Each arm of a hexacopter folds down 90° at the hub's rim. This part holds the arm's pivot. Datum: the pivot; x outward, z up.
- It fits between two plates at z −12 and 26, whose tabs are 36 mm wide and end at x −14. M3 screws enter from both at x −50 and −18, y ±13.
- The arm's tongue is 18.95 mm wide over its bushes and turns on a 5 mm screw. Spring discs under the screw's head must squeeze it with up to 975 N.
- Open, the arm rises 4°, its axis 4 mm above the pivot. Its flat shoulder, 27 mm across, stops 14 mm out. Folded, it stops on the tongue's flat belly, which lies 6 mm below the pivot when the arm is open.
- A locking collar, bore 27.2, reaches back to 7 mm out and must seat there.
- A 4.94 mm catch bar crosses at x −16.5, z 10 and slides 6 mm inward against a 5.6 mm spring, 32 mm long when fitted, on a 4 mm guide.
- Three 3 mm leads pass to the hub.
- Proof load: 16.4 N m, arm upward.
- 1,800 a year, outdoors.

The hinge needs parallel faces held to 0.02 mm, so the body is milled from 6061-T6 block and anodised.

Inboard it is a post, 40 mm long and 32 wide, tapped M3 from both ends. It is hollow with 4 mm walls. The hollow's 6.5 mm corners leave almost 2 mm of metal beside the rear threads and allow a stout cutter. Side windows save mass.

Outboard it becomes a fork, 19 mm inside and 29.5 over the cheeks. Cheeks of 5.25 mm still flex enough for the spring discs to close the 0.05 mm of play. Their tips are rounded to 26.8 mm, so the collar slides over them with 0.2 mm all round and seats on the step behind.

The tips are also the stop. At about 8 mm above the pivot, 16.4 N m presses with 2.05 kN on some 70 mm², about 29 MPa. The end of the fork's floor stops the folded arm.

Slots guide the catch bar. The rear wall has a 4.2 mm hole for its guide and a 10 mm one for the leads.

The part in CadQuery (millimetres):

```python
"""Joint body."""

from math import cos, radians, sin
import cadquery as cq

RISE = 4  # the arms' slope toward their tips
PIVOT_R = 148  # from the hub's centre to an arm's pivot
PIVOT_UP = 12  # the pivot above the bottom plate
AXIS_UP = 4  # the arm's axis above its pivot
M3 = 3
M3_DEEP = 9.5  # drilled depth of the blind M3 holes
PIN_D = 5
HUB_GAP = 38
TAB_R = 134
JOINT_SCREW_R, JOINT_SCREW_Y = (98, 130), 13
BODY_BACK, BODY_FRONT, BODY_W, BODY_WALL = -54, TAB_R - PIVOT_R, 32, 4
FORK_OUT = 29.5  # over the cheeks
STEP_X = BODY_FRONT + 1  # the post steps down to the cheeks beyond the end of the catch's slot
FORK_IN = 19  # between the cheeks
NOSE_DOWN, CHIN_X, NOSE_BLEND = 8, -8, 6.5
CROWN_X, CROWN_UP, CROWN_R, TIP_UP, NECK_UP = 2, 17, 15, 13.5, 12  # the top of a cheek swells over the pivot
SEAT_X, STOP_X = 7, 14  # along the arm: the collar's seat, the tips of the cheeks
TIP_D, TIP_RELIEF = 26.8, 2.5
FLOOR_Z, FLOOR_BACK, HOLLOW_R = -6, -20, 6.5
SIDE_WINDOWS = [(-34, -1.5, 24, 13), (-36.5, 15.5, 19, 14)]  # x, z, length, height
WINDOW_R, WINDOW_EDGE = 3.2, 0.5
WIRE_HOLES = [(-5, 10), (19.5, 8)]  # height and diameter in the rear wall
CATCH_X, CATCH_Z, CATCH_TRAVEL = -16.5, 10, 6
CATCH_SLOT = 5
CATCH_PLAY = 0.06
GUIDE_HOLE = 4.2
BELLY = 6
BODY_TOP = HUB_GAP - PIVOT_UP
BAR_D = CATCH_SLOT - CATCH_PLAY


def turned(x, y, angle):
    """The point (x, y) turned about the origin."""
    a = radians(angle)
    return (x * cos(a) - y * sin(a), x * sin(a) + y * cos(a))


JOINT_HOLES = [(r, side * JOINT_SCREW_Y) for r in JOINT_SCREW_R for side in (1, -1)]
BODY_HOLES = [(x - PIVOT_R, y) for x, y in JOINT_HOLES]
ARM_PLANE = cq.Plane(  # square to the arm, through its pivot
    origin=(0, 0, 0), xDir=(0, 1, 0), normal=(cos(radians(RISE)), 0, sin(radians(RISE)))
)


def body_block():
    """The joint body from the side: a post between the plates, and a nose along the arm."""
    chin = turned(CHIN_X, -NOSE_DOWN, RISE)
    crown = turned(CROWN_X, CROWN_UP, RISE)
    neck = (BODY_FRONT, NECK_UP)
    block = (
        cq.Workplane("XZ", origin=(0, BODY_W / 2, 0))
        .polyline([
            (BODY_BACK, -PIVOT_UP), (BODY_FRONT, -PIVOT_UP), chin,
            turned(STOP_X - TIP_RELIEF, -NOSE_DOWN, RISE), turned(STOP_X, 1, RISE), turned(STOP_X, TIP_UP, RISE),
            crown, neck, (BODY_FRONT, BODY_TOP), (BODY_BACK, BODY_TOP)])
        .close()
        .extrude(BODY_W)
    )
    for (x, z), radius in [(chin, NOSE_BLEND), (crown, CROWN_R), (neck, NOSE_BLEND)]:
        block = block.edges(cq.selectors.NearestToPointSelector((x, 0, z))).fillet(radius)
    return block


def body_hollow():
    """The post is hollow from top to bottom."""
    back = BODY_BACK + BODY_WALL
    return (
        cq.Workplane("XY")
        .box(FLOOR_BACK - back, BODY_W - 2 * BODY_WALL, 2 * HUB_GAP)
        .edges("|Z")
        .fillet(HOLLOW_R)
        .translate(((back + FLOOR_BACK) / 2, 0, 0))
    )


def body_channel():
    """From the hollow out between the cheeks."""
    back, front = FLOOR_BACK - HOLLOW_R, 2 * STOP_X
    return cq.Workplane("XY", origin=(back, 0, FLOOR_Z)).box(
        front - back, FORK_IN, HUB_GAP, centered=(False, True, False)
    )


body = body_block()
for x, z, length, height in SIDE_WINDOWS:
    window = cq.Workplane("XY").box(length, 2 * BODY_W, height).edges("|Y").fillet(WINDOW_R)
    body = body.cut(window.translate((x, 0, z)))

# the rims of the windows, within the outline of the post
rims = cq.selectors.BoxSelector(
    (BODY_BACK + 1, -BODY_W, 1 - PIVOT_UP), (BODY_FRONT - 1, BODY_W, BODY_TOP - 1)
)
body = body.faces("|Y").edges(rims).chamfer(WINDOW_EDGE)

# the catch's slot and the pivot pin
body = body.cut(
    cq.Workplane("XZ")
    .circle(PIN_D / 2)
    .moveTo(CATCH_X - CATCH_TRAVEL / 2, CATCH_Z)
    .slot2D(CATCH_TRAVEL + BAR_D, CATCH_SLOT)
    .extrude(BODY_W, both=True)
)

# the nose is narrower than the post
body = body.cut(
    cq.Workplane("YZ", origin=(STEP_X, 0, 0))
    .rarray(FORK_OUT + BODY_W, 1, 2, 1)
    .rect(BODY_W, 2 * HUB_GAP)
    .extrude(HUB_GAP)
)

body = body.cut(body_channel()).cut(body_hollow())

# the floor's end is the folded arm's stop
body = body.cut(
    cq.Workplane(ARM_PLANE).workplane(offset=-BELLY).rect(FORK_IN, HUB_GAP).extrude(HUB_GAP)
)

# round tips, which the collar encloses
body = body.cut(
    cq.Workplane(ARM_PLANE)
    .workplane(offset=SEAT_X)
    .rect(2 * BODY_W, 2 * HUB_GAP)
    .moveTo(0, AXIS_UP)
    .circle(TIP_D / 2)
    .extrude(STOP_X)
)

for z in (BODY_TOP - M3_DEEP, -PIVOT_UP):
    body = body.cut(
        cq.Workplane("XY", origin=(0, 0, z)).pushPoints(BODY_HOLES).circle(M3 / 2).extrude(M3_DEEP)
    )

for z, d in [(CATCH_Z, GUIDE_HOLE), *WIRE_HOLES]:
    body = body.cut(
        cq.Workplane("YZ", origin=(BODY_BACK, 0, z)).circle(d / 2).extrude(BODY_WALL + HOLLOW_R)
    )

result = body
```
